A powered glove has a cuff that ends behind the knuckles and separate cloth strips along the fingers. This panel bridges the gap over the knuckles and keeps the finger strips at their spacing.

Datum: x toward the fingers, y toward the little finger, z = 0 on the outer face of the cloth.

- Cuff edge: straight, at x = 62. On the thumb's side it curves down from y = −36.2 with a radius of 23.7 mm.
- Finger strips have their full width of 23.5 mm from: index (70.4, −32.8), heading 0°; middle (78.7, −9.3), heading 5.5°; ring (69.3, 15.5), heading 4.5°. Behind these points each strip runs on as a tail 13 mm wide, over the panel and onto the cuff, and is sewn down on both.
- The little finger's strip is carried by the cuff alone.
- The strips take the actuators' thrust themselves; the panel sees only sideways pull.
- Must bend with the knuckles. 30,000 a year.

With the thrust kept in the strips, the panel can be thin: 1.5 mm nylon-faced neoprene, which bends easily at the knuckles.

Its back edge is straight along x = 62, where it butts against the cuff's edge under a zigzag seam and so needs no allowance. Its front edge is stepped. Each step lies square to one finger's strip and runs to 0.3 mm inside that strip's edges, except on the index finger's outer side, where the panel turns down. The middle finger's step reaches furthest, to about x = 80. On the little finger's side the panel stops at y = 27.5, just past the ring strip.

Most of the piece is flat, so it is cut flat from sheet. Only the thumb's side is shaped over a form. There it turns down through 33° at the cuff's own 23.7 mm radius, so the two edges meet without a pucker.

The part in CadQuery (millimetres):

```python
"""Back panel."""

import cadquery as cq

AXIS_H = 11  # the bellows' centre line over the cloth
FOLD_PITCH = 2.6
FOLDS = 7  # from clip to clip; the clips cover the first and the last
FREE_L = FOLDS * FOLD_PITCH
SOCKET_NOSE = 6
DIGITS = {  # root, heading, aside
    "index": ((46.8, -28.6, 0.5), -16, 16),
    "middle": ((54.8, -7.4, 0.5), -10.5, 16),
    "ring": ((45.2, 13.6, 0.5), 4.5, 0),
}
CLOTH = 1.5
FINGER_W = 23.5
CUFF_TO = 62
PANEL_LITTLE, PANEL_THUMB, PANEL_ANGLE, PANEL_R = 27.5, -36.2, 33, 23.7


def point(frame, *xyz):
    return (frame * cq.Location(xyz)).toTuple()[0]


def first_clip(digit):
    """The frame of a finger's first clip on the hand, in the sole of its foot."""
    root, heading, aside = DIGITS[digit]
    socket = cq.Location(root, (0, 0, 1), heading)
    bellows = cq.Location((FREE_L / 2 + SOCKET_NOSE, 0, AXIS_H), (0, 0, 1), aside)
    return socket * bellows * cq.Location((FREE_L / 2, 0, -AXIS_H))


def panel_corners():
    """The back panel's flat part: from the cuff to where each finger's own cloth begins."""
    index, middle, ring = (first_clip(d) for d in ("index", "middle", "ring"))
    front = [point(clip, 0, side * (FINGER_W / 2 - 0.3), 0) for clip in (ring, middle, index) for side in (1, -1)][:-1]
    return [(CUFF_TO, PANEL_THUMB), (CUFF_TO, PANEL_LITTLE), *((p[0], p[1]) for p in front), (point(index, 0, 0, 0)[0], PANEL_THUMB)]


def make_back_panel():
    corners = panel_corners()
    flat = cq.Workplane("XY", origin=(0, 0, -CLOTH)).polyline(corners).close().extrude(CLOTH)
    bend = (
        cq.Workplane("XZ", origin=(0, PANEL_THUMB, 0))
        .moveTo(CUFF_TO, -CLOTH)
        .rect(corners[-1][0] - CUFF_TO, CLOTH, centered=False)
        .revolve(PANEL_ANGLE, (0, -PANEL_R, 0), (1, -PANEL_R, 0))
    )
    return flat.union(bend)


result = make_back_panel()
```
